Joining a robot's roll drive to its wrist fork, this part spans 249 mm between two parallel faces on one axis. At the rear face, the datum, it meets an 84 mm spigot, 3 mm high, with six M5 threads on a 112 mm circle and a 5 mm dowel on the same circle; at the front it meets a 64 mm spigot of the same height, with six M5 threads and a 5 mm dowel on an 80 mm circle. The two rings of threads are in line, and both dowels lie on the same side of the axis, each midway between two threads. Eight M5 screw heads stand 5 mm above the end of the rear spigot, within a 71 mm circle, and need room inside the part. A cable bundle runs along the axis and twists, a blow on the elbow's end stops can bend the part with up to about 1,900 N m and the roll drive can twist it with 93 N m, both joints must conduct to earth, and weight here loads every joint behind it. Yearly need: 1,500.

Bending in any direction and torsion together call for a round tube. I cast it in A356-T6 with a sand core, tapering with the load, and with walls of about 6 mm.

The slimmest section, near the front, is about 67.8 mm outside and 55.5 mm inside. Its section modulus is 16,900 mm³, so even the full 1,900 N m gives 112 MPa, against a yield of about 180 after the T6 heat treatment. As cast, the metal would be too weak. A solid bar would add weight where it hurts most.

The mating threads are in the neighbours, so the screw heads must be on this part. Both ends flare into flanges, and six milled pockets behind each give the heads flat seats, with 15 mm of grip at the rear and 10 mm at the front. Behind the front pockets the tube widens into the path of a straight key, so a ball-ended one is needed there. Bored seats centre both spigots, and dowel holes fix the angle. The flange faces are masked from paint to carry the earth bond.

The part in CadQuery (millimetres):

```python
"""Forearm. Its axis is X: the rear face, the datum, lies at x = 248 and the front face at x = 497.
"Band" and "root" belong to the rear joint, "fork" and "neck" to the front one."""

import cadquery as cq

LEAD_IN = 0.5
SCREW_CLEARANCE = 5.5
DOWEL, DOWEL_CORE = 5, 4.8
DOWEL_LENGTH, DOWEL_GRIP = 12, 7  # length, and how far it is pressed in

BAND_END = 248
BAND_SPIGOT = 84
SPIGOT_HEIGHT = 3
FORK_START = 497
# (radius, x), or (radius, x, corner radius)
FOREARM = [(67, BAND_END), (67, 260, 4), (50, 277, 25), (44, 305, 100), (33.5, 472, 20), (47, 490, 3), (47, FORK_START)]
FOREARM_ROOM = [(38, BAND_END), (38, 300, 50), (27.5, 470, 30), (25, FORK_START)]
ROOT_CIRCLE, NECK_CIRCLE, FOREARM_SCREWS, NECK_SPIGOT = 112, 80, 6, 64
ROOT_GRIP, NECK_GRIP, POCKET_WIDTH, POCKET_CORNER = 15, 10, 13, 2
FOREARM_POCKETS = [(BAND_END + ROOT_GRIP, 286, ROOT_CIRCLE / 2 - 5), (466, FORK_START - NECK_GRIP, NECK_CIRCLE / 2 - 4.6)]
# face, direction into the metal, bolt circle, grip, spigot
FOREARM_ENDS = [
    (BAND_END, 1, ROOT_CIRCLE, ROOT_GRIP, BAND_SPIGOT),
    (FORK_START, -1, NECK_CIRCLE, NECK_GRIP, NECK_SPIGOT),
]


def turned(points):
    """Revolves the outline (radius, x), or (radius, x, corner radius), about the X axis."""
    sketch = cq.Sketch().polygon([(p[1], p[0]) for p in [*points, points[0]]])
    for r, x, corner in (p for p in points if len(p) > 2):
        sketch = sketch.reset().vertices(cq.selectors.NearestToPointSelector((x, r, 0))).fillet(corner)
    return cq.Workplane("XY").placeSketch(sketch.reset()).revolve(360, (0, 0, 0), (1, 0, 0))


def seat(end, inward, d, depth):
    """A bore with a lead-in."""
    r, floor = d / 2, end + inward * depth
    return turned([(0, end), (r + LEAD_IN, end), (r, end + inward * LEAD_IN), (r, floor), (0, floor)])


body = turned([(0, BAND_END), *FOREARM, (0, FORK_START)])
body = body.cut(turned([(0, BAND_END), *FOREARM_ROOM, (0, FORK_START)]))

for start, end, floor in FOREARM_POCKETS:
    pocket = (
        cq.Workplane("XY")
        .box(end - start, 20, POCKET_WIDTH, centered=(True, False, True))
        .edges("|Y")
        .fillet(POCKET_CORNER)
        .translate(((start + end) / 2, floor, 0))
    )
    for k in range(FOREARM_SCREWS):
        body = body.cut(pocket.rotate((0, 0, 0), (1, 0, 0), 360 * k / FOREARM_SCREWS))

for end, inward, bolt_circle, grip, spigot in FOREARM_ENDS:
    face = cq.Workplane("YZ", origin=(end, 0, 0))
    body = body.cut(seat(end, inward, spigot, SPIGOT_HEIGHT + 0.5))

    screws = face.polarArray(bolt_circle / 2, 0, 360, FOREARM_SCREWS).circle(SCREW_CLEARANCE / 2).extrude(inward * grip)
    body = body.cut(screws)

    # reamed blind, with the drilled core 1 deeper
    depth = DOWEL_LENGTH - DOWEL_GRIP + 0.5
    for d, deep in ((DOWEL, depth), (DOWEL_CORE, depth + 1)):
        body = body.cut(face.moveTo(0, -bolt_circle / 2).circle(d / 2).extrude(inward * deep))

result = body
```
